This part ties the middle of a marking robot's frame together and carries its battery. Positions: u forward from the drive axle along the frame's slope, y from the centre line, depth below the side rails' undersides.

- Two 30 mm side rails lie on top. Their axes run from u 213, y ±342 to u 461, y ±119.
- A 25 mm hoop stands on it at u 197, y ±178. Its feet must stay open below, to drain.
- Sheets behind it end at u = 168 in tabs 14 mm long and 3 mm thick. The can floor's lie flat at y -25 and -175, 49 to 52 mm deep. The side walls' stand upright, centred 38 mm deep, from y -201 to -198 and from 198 to 201.
- The battery tray, 4 kg with its battery, hangs on M5 screws at u 346, y ±189 and u 204, y ±130. Jolts reach 3 g. Its rear flange lies against this part's underside from u 195 to 215, y -198 to 198.
- A battery plug that needs a 32 mm opening passes at u 275, y -152.
- All frame neighbours are aluminium and are welded. 400 a year.

Most neighbours meet this part on one plane, so it is a flat 3 mm 5052 sheet under the rails, laser cut and folded on a press brake.

The rear edge folds down into a flange that reaches past the can floor. Four slots in it take the tabs, so floor, side walls and deck locate each other before welding. The front corners are cut along the rails' centre lines, which brings the sheet's edge under each tube where a weld can reach it.

The hoop's feet stand in 25.3 mm holes that go right through, to drain. At its full length the battery tray's rear flange would cover the front 12.5 mm of each tube's 21 mm bore, which is the low side, and hold water there. The tray's designer is therefore asked to end that flange at y ±160, which clears the holes by 5 mm, leaves the feet open below and keeps its screws at y ±130. Until that flange is shortened, the feet do not drain freely. The battery and tray pull with 4 x 29.4 = 118 N in a jolt, about 30 N a screw, so plain 5.5 mm holes are enough. Where the side edges run free of the rails, from u 212 to 277, a lip turned up to a height of 27 mm stiffens them.

The part in OpenSCAD (millimetres):

```openscad
// Deck. Welded under the rails: the hoop stands in it, floor and side walls are tabbed into its rear flange, and the battery rack hangs from it.
// x is u. z = 0 is the sheet's underside, 3 below the rails' undersides, and z points up.
// RAIL_W, DECK_W, FLOOR_W and DECK_TAB are heights from the drive axle, square to the slope.

$fn = 96;
eps = 0.01;

RAIL_D = 30;
RAIL_W = 34;
HOOP_D = 25;
HOOP_U = 197;
HOOP_Y = 178;
PILOT_PLAY = 0.3;
TAB_L = 14;
TAB_PLAY = 0.2;
WALL_T = 3;
WALL_R = 4;
FLOOR_W = -30;
SIDE_IN = 198;
FLOOR_TABS = [-25, -175];
DECK_TAB = -19;
DECK_REAR = 168;
DECK_FRONT = 358;
DECK_Y = 262;
DECK_LIP = [212, 277];
SUPPLY_AT = [275, -152];
RACK_SCREWS = [[346, -189], [346, 189], [204, -130], [204, 130]];
CLEAR_5 = 5.5;
SIDES = [-1, 1];

DECK_W = RAIL_W - RAIL_D / 2;
WAIST = SIDE_IN + WALL_T + 5;

rear = DECK_REAR + WALL_T + WALL_R;
edge = DECK_Y - WALL_T - WALL_R;
lip_rear = DECK_LIP[0];
lip_front = DECK_LIP[1];
half = [[rear, WAIST], [lip_rear, WAIST], [lip_rear, edge], [312, edge], [DECK_FRONT, 214]];


module rounds(points, d) {
    for (p = points) translate(p) circle(d = d);
}

// Slot (along, across) for a tab whose sheet lies from face upward.
module tab_slot(middle, face) {
    translate([middle - (TAB_L + TAB_PLAY) / 2, face - TAB_PLAY / 2])
        square([TAB_L + TAB_PLAY, WALL_T + TAB_PLAY]);
}

// A bend and its flange, upward from a sheet edge along x; y points away from the sheet.
module flange(length, leg, t, r, corner = 3) {
    outer = t + r;
    top = outer + leg;
    lap = 1;  // into the sheet
    step = 90 / 24;
    intersection() {
        translate([-eps, 0, 0]) rotate([90, 0, 90]) linear_extrude(length + 2 * eps)
            polygon([
                [-lap, 0],
                for (i = [0:24]) [outer * sin(i * step), outer - outer * cos(i * step)],
                [outer, top],
                [r, top],
                for (i = [24:-1:0]) [r * sin(i * step), outer - r * cos(i * step)],
                [-lap, t]
            ]);
        translate([0, outer + eps, 0]) rotate([90, 0, 0]) linear_extrude(outer + lap + 2 * eps)
            hull() {
                translate([0, -eps]) square([length, outer + eps]);
                for (x = [corner, length - corner]) translate([x, top - corner]) circle(corner);
            }
    }
}

module sheet() {
    linear_extrude(WALL_T)
        offset(r = -5) offset(delta = 5)  // rounds the inner corners at the waist
            polygon(concat(half, [for (i = [len(half) - 1:-1:0]) [half[i][0], -half[i][1]]]));
}

difference() {
    union() {
        sheet();
        translate([rear, -WAIST, WALL_T]) rotate([0, 0, 90]) mirror([0, 0, 1])
            flange(2 * WAIST, DECK_W - FLOOR_W - WALL_R + 6, WALL_T, WALL_R);
        for (m = [0, 1]) mirror([0, m, 0])
            translate([lip_rear, edge, 0]) flange(lip_front - lip_rear, 20, WALL_T, WALL_R);
    }
    translate([DECK_REAR - eps, 0, WALL_T - DECK_W]) rotate([90, 0, 90])
        linear_extrude(WALL_T + 2 * eps) {
            for (y = FLOOR_TABS) tab_slot(y, FLOOR_W - WALL_T);
            for (y = [-SIDE_IN - WALL_T, SIDE_IN]) mirror([1, -1]) tab_slot(DECK_TAB, y);
        }
    translate([0, 0, -eps]) linear_extrude(WALL_T + 2 * eps) {
        rounds([for (s = SIDES) [HOOP_U, s * HOOP_Y]], HOOP_D + PILOT_PLAY);
        rounds(RACK_SCREWS, CLEAR_5);
        rounds([SUPPLY_AT], 32);  // the battery lead's M23 plug passes
    }
}
```
